Pulled forward 11 mm by a lever, this bolt bars a switch shaft for padlocking. Y is from the shaft's axis, Z from the front plate's back face. The bolt works upright at X −26.75.

- **Guides:** front plate (Z 0 to 2.5) and middle plate (Z −42.5 to −40), slotted to suit. They also stop the travel.
- **Lock disc:** Z 16 to 20, with a notch Y ±6.4. At rest the bolt stays clear of it.
- **Moving parts to clear, behind the front plate:** a slider that sweeps Y −16 to 18 at Z −23 to −19, across the bolt's plane; a 48 mm disc on the shaft, Z −18.5 to −10.
- **Lever:** 2.5 mm plate alongside, with two M3 threads at Z 8.5, Y −31 and −42.
- **Return spring:** 9 mm outside, 0.7 mm wire, behind the front plate at Y −58; 32 mm long at rest, 12 N at most.
- **Switch:** its nose, 3.6 mm wide, is centred at Z −36.8, points down and is pressed up to Y −18 at rest. It must drop 2.9 mm to open, and stays open above 2.1.

A thin shackle lets the bolt spring back to 5.5 mm; it must still lock. Forcing the handle puts 1.5 kN on it. 3,000 a year.

All the functions lie in one plane, so a single 4 mm plate of S355 does them, laser cut and zinc plated.

The finger is 12 mm high and rests 1 mm behind the disc. Sprung back to 5.5 mm it still passes right through. It is then loaded 8.5 mm from its root: 1,500 × 8.5 / (4 × 12² / 6) = 133 MPa.

Behind the finger the body fills Y −48 to 6, so the front plate guides it over 54 mm. Shoulders strike that plate after 11 mm. A tail runs in the middle plate and still reaches 2 mm beyond it when pulled out; shoulders beside the tail stop the return.

A 5 mm stem carries the return spring. A ramp 3.4 mm high works the switch: fully out, the nose drops 3.4 mm and the switch opens; at 5.5 mm it is still 2.6 mm down, so the switch stays open.

Two 3.2 mm holes take the lever's screws.

CAD program (OpenSCAD, mm):

```openscad
// Lock bolt. X is the depth, 190 at the front plate's back face; Z runs across the thickness, from its middle. The bolt runs in the middle and front plates. Pulled out, its finger stands in the lock disc's notch and its ramp frees the padlock switch, also when it has sprung back against a shackle of 3.

$fn = 96;

CLEAR = 3.2;  // ISO 273 clearance hole for M3
PLATE = 2.5;  // thickness of the front and middle plates
LEVER = 4;  // thickness of the bolt, not of the lever beside it
DECK_PITCH = 102;
REAR = 48;
FRONT = REAR + DECK_PITCH;  // depth of the middle plate's front face
MIDDLE_PLATE = FRONT - PLATE;
FRONT_PLATE = 190;
CAM_RISE = 3.4;
LOCK_PLANE = 206;
PADLOCK_BOTTOM = -48;
PADLOCK_PULL = 11;
LEVER_SCREWS = [for (y = [-31, -42]) [FRONT_PLATE + 8.5, y]];  // depth and Y
LEVER_EYE = 5;
BOLT_TOP = -18;
BOLT_FINGER = 12;
BOLT_NECK = 7;
BOLT_SHOULDER = 3;
BOLT_TAIL_Y = -44;
BOLT_STEM = 5;
BOLT_STEM_Y = -58;
BOLT_HEEL = FRONT + 8;
BOLT_NOSE_TOP = LEVER_SCREWS[0][1] + LEVER_EYE;
BOLT_HORN = 9;  // the height of the horn that works the padlock switch
BOLT_RAMP = [FRONT + 4.5, FRONT - 2, FRONT - 9.5];  // the depths of its ramp's crest and toe and of its end

function unit(v) = v / norm(v);

// The points of one corner (x, y), or of its arc where it is (x, y, radius).
function turn(before, corner, after) =
    let (point = [corner[0], corner[1]], radius = len(corner) > 2 ? corner[2] : 0)
    radius == 0 ? [point] :
    let (
        back = unit([before[0], before[1]] - point),
        on = unit([after[0], after[1]] - point),
        half = acos(back * on) / 2,
        centre = point + unit(back + on) * radius / sin(half),
        first = point + back * radius / tan(half) - centre,
        last = point + on * radius / tan(half) - centre,
        start = atan2(first[1], first[0]),
        sweep = (atan2(last[1], last[0]) - start + 540) % 360 - 180,
        steps = max(1, ceil($fn * abs(sweep) / 360))
    )
    [for (i = [0 : steps]) centre + radius * [cos(start + sweep * i / steps), sin(start + sweep * i / steps)]];

// A profile through corners (x, y), or (x, y, radius) where they are rounded.
module outline(corners) {
    n = len(corners);
    polygon([for (i = [0 : n - 1]) each turn(corners[(i + n - 1) % n], corners[i], corners[(i + 1) % n])]);
}

module prism(corners, start, end) {
    translate([0, 0, start])
        linear_extrude(height = end - start)
            outline(corners);
}

module bore(diameter, start, end, spots = [[0, 0]]) {
    for (spot = spots)
        translate([spot[0], spot[1], start])
            cylinder(d = diameter, h = end - start);
}

stop = FRONT_PLATE - PADLOCK_PULL;
tail = MIDDLE_PLATE - PADLOCK_PULL - 2;
finger = BOLT_FINGER / 2;
stem = BOLT_STEM / 2;
nose = LEVER_SCREWS[0][0] + LEVER_EYE;
tip = LOCK_PLANE - 1;
stem_tip = FRONT_PLATE + 4;
root = tip - PADLOCK_PULL;
low = PADLOCK_BOTTOM - BOLT_SHOULDER;
high = finger + BOLT_SHOULDER;

spring_stem = [
    [FRONT, BOLT_STEM_Y - BOLT_STEM, 1],
    [BOLT_HEEL, BOLT_STEM_Y - BOLT_STEM],
    [BOLT_HEEL, BOLT_STEM_Y - stem],
    [stem_tip, BOLT_STEM_Y - stem, 1],
    [stem_tip, BOLT_STEM_Y + stem, 1],
    [BOLT_HEEL, BOLT_STEM_Y + stem]
];
lever_seat = [
    [BOLT_HEEL, low, 1],
    [stop, low, 0.5],
    [stop, PADLOCK_BOTTOM],
    [nose, PADLOCK_BOTTOM, 2],
    [nose, BOLT_NOSE_TOP, 2],
    [root, BOLT_NOSE_TOP, 1]
];
lock_finger = [
    [root, -finger, 1],
    [tip, -finger, 1.5],
    [tip, finger, 1.5],
    [stop, finger],
    [stop, high, 0.5],
    [stop - BOLT_NECK, high, 2],
    [stop - BOLT_NECK, BOLT_TOP, 1]
];

crest = BOLT_RAMP[0];
toe = BOLT_RAMP[1];
end = BOLT_RAMP[2];
horn = BOLT_TOP - BOLT_HORN;
switch_ramp = [
    [crest, BOLT_TOP],
    [toe, BOLT_TOP - CAM_RISE],
    [end, BOLT_TOP - CAM_RISE, 1],
    [end, horn, 1],
    [FRONT, horn]
];
guide_tail = [
    [FRONT, BOLT_TAIL_Y + finger],
    [tail, BOLT_TAIL_Y + finger, 1.5],
    [tail, BOLT_TAIL_Y - finger, 1.5],
    [FRONT, BOLT_TAIL_Y - finger]
];

difference() {
    prism(concat(spring_stem, lever_seat, lock_finger, switch_ramp, guide_tail), -LEVER / 2, LEVER / 2);
    bore(CLEAR, -LEVER, LEVER, LEVER_SCREWS);
}
```
